A vacuum reservoir made of 8 mm steel wall needs two threaded ports, so 240 of these are wanted a year. Each port sits over a 24 mm hole in the flat wall and is welded on, tight at -0.92 bar. It takes a G1/2 fitting with up to 12 mm of thread, whose hexagon, up to 27 mm across flats, seals on the port's outer face. A 4 mm floor plate lies on the same wall, with an opening of at least 50 mm round the port, and the fitting's hexagon has to stay above that floor.

An 8 mm wall is too thin for 12 mm of thread, so the port gets a boss. It is turned from S235 bar, which welds readily, and parted off.

A spigot 23.8 mm across and 3 mm long drops into the hole and centres the boss for welding. The body is 18 mm high, which puts the fitting's hexagon 14 mm above the floor plate, where a spanner reaches it. The thread runs right through, so a 12 mm stud never bottoms. The hexagon measures 31.2 mm over its corners. A 34 mm body with a 1 mm chamfer leaves a 32 mm face, so the whole hexagon has a seat. The 34 mm body also leaves 8 mm all round inside the floor's opening for the weld.

The model, in CadQuery:

```python
"""Port boss."""

import cadquery as cq

G12 = (20.96, 1.814)
BOSS_D, BOSS_H, BOSS_SPIGOT_D, BOSS_SPIGOT_L = 34, 18, 24, 3

outer, spigot, bore = BOSS_D / 2, BOSS_SPIGOT_D / 2 - 0.1, G12[0] / 2
boss = (  # G1/2 through
    cq.Workplane("XZ")
    .polyline([(bore, -BOSS_SPIGOT_L), (spigot, -BOSS_SPIGOT_L), (spigot, 0), (outer, 0), (outer, BOSS_H - 1), (outer - 1, BOSS_H), (bore, BOSS_H)])
    .close()
    .revolve(360, (0, 0, 0), (0, 1, 0))
)

result = boss
```
